This catch keeps a drive tray's lever shut until a button is pressed. Datum: x rearward from the tray's front, y left, z up; mm.
- Lever's lip: front face at x 7.6, from the lever's web (y −12.15) to y −13.95, z 3.3 to 8.7. The lip pulls toward −x with up to 24 N, and must not work itself free. On closing, its ramp pushes the catch aside.
- Button blade: tip at x 17.3, y −27.85, z 1.5 to 8.3; moves 2.1 toward +x. The lip must be free before the end of that travel.
- Return spring: outside diameter 4.2, wire 0.45, along x at y −27.85, z 6; its far end is at x 26.3 and it needs 7.2 fitted. It gives 3 to 5 N.
- Bearings: upright slots 2.4 wide, ending round x 22.7, y −12.5, in a floor (z 0.1 to 1.2) and a ceiling (z 12.5 to 14.3). Fitted from behind; a wall at x 24.5 then shuts the slots.
- 200,000 a year.

The button moves along x, straight against the lip's pull, so the hook has to leave sideways. A bell crank turns the motion. Its arms are 15.35 to the blade and 15.2 to the hook, so 2.1 of button moves the hook nearly 2.1 toward −y. The hook overlaps the lip by 1.5 and ends almost 0.6 clear.

The lip pulls about 0.7 to one side of the pivot, and that offset closes the hook. With 24 N on it, the 2.5 × 3 shank sees about 20 MPa in tension and bending, well within acetal's yield of 60 or more. But in a sharp inner corner between shank and hook the stress would rise two- to threefold, to near yield. So that corner has a 0.3 radius, the most that the lip leaves room for. It keeps the rise just under twofold, at about 40 MPa or two thirds of yield. Acetal also slides well on the lip and in the slots.

The spring stands on a 3 mm post directly behind the blade's contact, so the button feels the spring's own force. A 3.4 hub fills the height between floor and ceiling and ends in 2.2 trunnions. The pawl is injection moulded, parted through its flat arms.

CAD program (OpenSCAD, mm):

```openscad
// Pawl. A bell crank: one arm lies between the button's blade and the spring, the other hooks the lever's lip

$fn = 96;

DEPTH = 24.5;
EDGE = 0.4;
PLAY = 0.2;
DRAFT = 0.6;
COLUMN_Y = -33.2;
SLANT_Y = -22.7;
POCKET_Z = 14.3;
SOLE_RECESS = 0.1;
SKIN = 1.2;
CEILING = 12.5;
VENT_PITCH = 3.9;
VENT_Y = 25.6;
WEB_Y = VENT_Y - 9.5 * VENT_PITCH;
WEB_T = 1.4;
LATCH_Z = 6;
LIP_X = 7.6;
LIP_LAND = 0.6;
CATCH = 1.5;
CATCH_PLAY = 0.06;
CLEAR = 0.3;
HOOK_Y = WEB_Y - WEB_T / 2 - CLEAR;
LIP_Y = HOOK_Y - CATCH;
BUTTON_Y = [COLUMN_Y + PLAY, SLANT_Y];
PUSH_Y = (BUTTON_Y[0] + BUTTON_Y[1]) / 2;
BLADE_X = 17.3;
HUB_D = 3.4;
TRUNNION_D = 2.2;
ROCKER = [DEPTH - (HUB_D + PLAY) / 2, -12.5];
PAWL_T = 3;
SHANK_W = 2.5;
NOSE_X = 4.2;
SEAT_X = 19.1;
SEAT_D = 4.4;
POST_D = 3;
POST_L = 2;
CUP_D = 4.8;

catch = LIP_X - CATCH_PLAY;
inner = LIP_Y - CLEAR;
outer = inner - SHANK_W;

function arc(centre, r, from, to, steps = $fn / 4) =
    [for (i = [0 : steps]) let (a = from + (to - from) * i / steps) centre + r * [cos(a), sin(a)]];

// Radius at the far end of a drafted pin
function drafted(d, length) = d / 2 - length * tan(DRAFT);

plan = concat(
    [[catch, HOOK_Y], [catch - LIP_LAND, HOOK_Y], [NOSE_X, inner - CLEAR], [NOSE_X, outer + 1], [catch, outer]],
    arc([BLADE_X - 1, outer - 1], 1, 90, 0),
    [[BLADE_X, PUSH_Y], [SEAT_X, PUSH_Y], [SEAT_X, PUSH_Y + CUP_D / 2]],
    [[ROCKER[0] + 1, ROCKER[1]], [ROCKER[0], ROCKER[1] + 1], [BLADE_X, inner]],
    arc([catch + CLEAR, inner + CLEAR], CLEAR, 270, 180)  // relieves the hook's root; the lip leaves room for no more
);

module crank() {
    translate([0, 0, LATCH_Z - PAWL_T / 2])
        linear_extrude(PAWL_T)
            polygon(plan);
}

module seat_and_post() {
    tip = SEAT_X + POST_L;
    translate([0, PUSH_Y, LATCH_Z])
        rotate([0, 90, 0])
            rotate_extrude()
                polygon([
                    [0, BLADE_X],
                    [SEAT_D / 2, BLADE_X],
                    [SEAT_D / 2, SEAT_X],
                    [POST_D / 2, SEAT_X],
                    [POST_D / 2, tip - EDGE],
                    [POST_D / 2 - EDGE, tip],
                    [0, tip]
                ]);
}

// The hub fills the housing's height, and its trunnions run in floor and ceiling
module hub() {
    bottom = SOLE_RECESS + PLAY;
    low = SKIN + PLAY;
    high = CEILING - PLAY;
    top = POCKET_Z - PLAY;
    translate([ROCKER[0], ROCKER[1], 0])
        rotate_extrude()
            polygon([
                [0, bottom],
                [drafted(TRUNNION_D, low - bottom), bottom],
                [TRUNNION_D / 2, low],
                [drafted(HUB_D, LATCH_Z - low), low],
                [HUB_D / 2, LATCH_Z],
                [drafted(HUB_D, high - LATCH_Z), high],
                [TRUNNION_D / 2, high],
                [drafted(TRUNNION_D, top - high), top],
                [0, top]
            ]);
}

union() {
    crank();
    seat_and_post();
    hub();
}
```
